A conveyor's tail drum turns on this part, which joins a steel flange to a UC214 insert bearing. Take the flange's mounting face as datum. The flange has a 70 H8 bore that ends 17 mm to the drum side; on the bearing side the bore opens, 3 mm from the datum, into a recess with a flat floor 90 mm across, and the bore's edge there has a 1.5 mm chamfer. The joint with the flange may take up the first 30 mm on the bearing side. The bearing, 70 mm in bore, is centred at 200 mm, reaches 45 mm either way and may be the fixed or the floating one; it puts 6 kN across the part, reversing at every turn for years, with a fatigue factor of 1.35 to EN 1993-1-9. There is room to 320 mm on the bearing side and 50 mm on the drum side. Yearly need: 200.

Fatigue where the shaft meets the flange decides the shape. I weld it in, so it is S355 bar, turned.

The weld's toe lies 30 mm out, where the moment is 6,000 × 170 = 1,020 N m. A plain 70 mm bar would see a stress range of 61 MPa there, over the 52 MPa limit of a welded toe. An 86 mm collar brings it to 33 MPa, a factor of 1.6. The collar runs from 3 to 54 mm, and its shoulder stands on the recess floor, which sets the shaft square. A 5 mm radius eases the step to the journal, where bending is 26 MPa.

The journal is 70 h8 and ends at 275 mm. It has no shoulder or groove near the bearing, so the ring can be locked anywhere near its place, and a 1.5 mm chamfer leads it on. A 60° centre hole in its end supports it for turning.

The seat is 69.95 mm, a free fit in the bore, with a 1 mm shoulder radius inside the flange's chamfer. It stands 21 mm out of the flange, room for a weld there.

CAD program (FreeCAD, mm):

```python
"""Shaft."""

import math

import FreeCAD as App
import Part
from FreeCAD import Vector

RIM_T = 14
SPIGOT_H = 17
EDGE_CHAMFER = 0.8
BORE_D = 70  # ISO 286 70 H8
LAND_H = 1
GROOVE_H = 12
LAND_Z = -RIM_T - LAND_H
SHOULDER_Z = LAND_Z + GROOVE_H
JOURNAL_D = 70 - 0.023  # ISO 286 70 h8, a slip fit in a housed insert bearing UC214
REACH = 275  # from the mounting face to the journal's end
LEAD_IN = 1.5
SEAT_D = BORE_D - 0.05
STUB_H = 21
STUB_CHAMFER = 0.5
COLLAR_D, COLLAR_L = 86, 40  # sets the flange square and keeps the weld's toe under its fatigue limit
SEAT_R, JOURNAL_R = 1, 5  # radii at the collar
CENTRE_D, CENTRE_ANGLE = 8.5, 60  # DIN 332-A 4 x 8.5 centre hole in the journal's end
RELIEF_D, RELIEF_L, DRILL_ANGLE = 4, 8, 118  # frees the lathe centre's point
DRILL_POINT = RELIEF_D / 2 / math.tan(math.radians(DRILL_ANGLE / 2))
CENTRE_L = (CENTRE_D - RELIEF_D) / 2 / math.tan(math.radians(CENTRE_ANGLE / 2))
STUB_Z = SPIGOT_H + STUB_H
COLLAR_Z = -RIM_T - COLLAR_L
ARC_MID = 1 - math.sqrt(0.5)  # from a corner to the middle of its fillet, along each side, per unit radius


def point(d, z):
    """The point of the half section at diameter d and height z."""
    return Vector(d / 2, 0, z)


# Centre hole, journal end and journal
journal = Part.makePolygon([
    point(0, RELIEF_L + DRILL_POINT - REACH),
    point(RELIEF_D, RELIEF_L - REACH),
    point(RELIEF_D, CENTRE_L - REACH),
    point(CENTRE_D, -REACH),
    point(JOURNAL_D - 2 * LEAD_IN, -REACH),
    point(JOURNAL_D, LEAD_IN - REACH),
    point(JOURNAL_D, COLLAR_Z - JOURNAL_R),
])
journal_fillet = Part.Arc(
    point(JOURNAL_D, COLLAR_Z - JOURNAL_R),
    point(JOURNAL_D + 2 * JOURNAL_R * ARC_MID, COLLAR_Z - JOURNAL_R * ARC_MID),
    point(JOURNAL_D + 2 * JOURNAL_R, COLLAR_Z),
).toShape()
collar = Part.makePolygon([
    point(JOURNAL_D + 2 * JOURNAL_R, COLLAR_Z),
    point(COLLAR_D - 2 * EDGE_CHAMFER, COLLAR_Z),
    point(COLLAR_D, COLLAR_Z + EDGE_CHAMFER),
    point(COLLAR_D, SHOULDER_Z),
    point(SEAT_D + 2 * SEAT_R, SHOULDER_Z),
])
seat_fillet = Part.Arc(
    point(SEAT_D + 2 * SEAT_R, SHOULDER_Z),
    point(SEAT_D + 2 * SEAT_R * ARC_MID, SHOULDER_Z + SEAT_R * ARC_MID),
    point(SEAT_D, SHOULDER_Z + SEAT_R),
).toShape()
# Seat and stub, then back down the axis
seat = Part.makePolygon([
    point(SEAT_D, SHOULDER_Z + SEAT_R),
    point(SEAT_D, STUB_Z - STUB_CHAMFER),
    point(SEAT_D - 2 * STUB_CHAMFER, STUB_Z),
    point(0, STUB_Z),
    point(0, RELIEF_L + DRILL_POINT - REACH),
])

section = Part.Wire(journal.Edges + [journal_fillet] + collar.Edges + [seat_fillet] + seat.Edges)
shaft = Part.Face(section).revolve(Vector(0, 0, 0), Vector(0, 0, 1), 360)

result = shaft
Part.show(result)
```
